This is the fixed half of a vacuum cup's spring stem: a robot bracket holds it, and the rod slides and turns inside. Its lower end face, where the spring bears, is the datum.

- Rod: hard chromed, 9.96 diameter, 75 mm of travel.
- Bracket: hole 16.5, up to 12 thick, clamped between two M16x1.5 nuts, each up to 8 thick. A spanner must hold the sleeve meanwhile.
- Spring: 12 inside, 14 outside, to be centred.
- Above: a steel cap, 13 across flats, lands on the top face with 2,400 N.
- Below: the rod thickens to 11.6, which is the end stop. The 2 mm above that step are undercut and can't guide.
- Side load: 145 N, 148 below the datum.
- Length above the datum: 40 at most.
- Dust; grease at assembly only. 3,000 a year, at low cost.

Brass lets one piece be bearing, thrust face, spring seat and stop. Pressed bushes would cost parts and labour, and a 12 mm bush would leave the cap's flats only 0.5 mm of end face.

The bore is reamed to 10 H7 on two lands, each nearly 12 long, with a 10.6 grease pocket between them. The side load puts about 1,050 N on the lower land, 9 MPa on average.

M16x1.5 runs the whole 37 mm. Nuts and bracket take 28, and the lowest 6 carry spanner flats, 14 apart.

A spigot 2 long and 11.6 across centres the spring and lands on the rod's step. Its length bridges the undercut, so the lower land stays on full-diameter rod. It is bored to 10.2, so a blow can't pinch the bearing.

The piece is turned from bar. Plating covers the outside, with the bore and thrust face masked.

The part in OpenSCAD (millimetres):

```openscad
// Sleeve.

$fn = 96;
eps = 0.01;

SLEEVE_THREAD_D = 16;  // M16x1.5, ISO 261 fine, for a bracket with a hole of 16.5
EDGE = 0.3;  // broken edge
SLEEVE_LENGTH = 37;
SLEEVE_CHAMFER = 1;
SLEEVE_BORE = 10;  // reamed H7
SLEEVE_FLATS = 14;
FLAT_LENGTH = 6;
LAND = 12;  // the bearing at either end
POCKET_D = 10.6;  // holds grease between the two bearings
POCKET_RAMP = 1;
GUIDE_D = 11.6;  // of the sleeve's spigot and the rod's foot, which centre the spring's two ends and meet at the end of the stroke
SPIGOT_LENGTH = 2;
SPIGOT_BORE = 10.2;  // clear of the rod, so that a blow on the stop doesn't close the bearing

function other_end(corners, length) =
    [for (i = [len(corners) - 1 : -1 : 0]) [corners[i][0], length - corners[i][1]]];

r = SLEEVE_THREAD_D / 2;
bore = SLEEVE_BORE / 2;
thread_end = [[r - SLEEVE_CHAMFER, 0], [r, SLEEVE_CHAMFER]];
pocket_end = [[POCKET_D / 2, LAND + POCKET_RAMP], [bore, LAND]];
spigot = [
    [bore, EDGE],
    [SPIGOT_BORE / 2, 0],
    [SPIGOT_BORE / 2, -SPIGOT_LENGTH],
    [GUIDE_D / 2, -SPIGOT_LENGTH],
    [GUIDE_D / 2, 0]
];

module spanner_flats() {
    translate([0, 0, -eps])
        linear_extrude(FLAT_LENGTH + eps)
            difference() {
                circle(r = SLEEVE_THREAD_D);
                square([SLEEVE_FLATS, 3 * SLEEVE_THREAD_D], center = true);
            }
}

difference() {
    // spigot and spring seat, thread, thrust face, and the two bearings with the grease pocket between them
    rotate_extrude()
        polygon(concat(
            spigot,
            thread_end,
            other_end(thread_end, SLEEVE_LENGTH),
            [[bore + EDGE, SLEEVE_LENGTH], [bore, SLEEVE_LENGTH - EDGE]],
            other_end(pocket_end, SLEEVE_LENGTH),
            pocket_end
        ));
    spanner_flats();
}
```
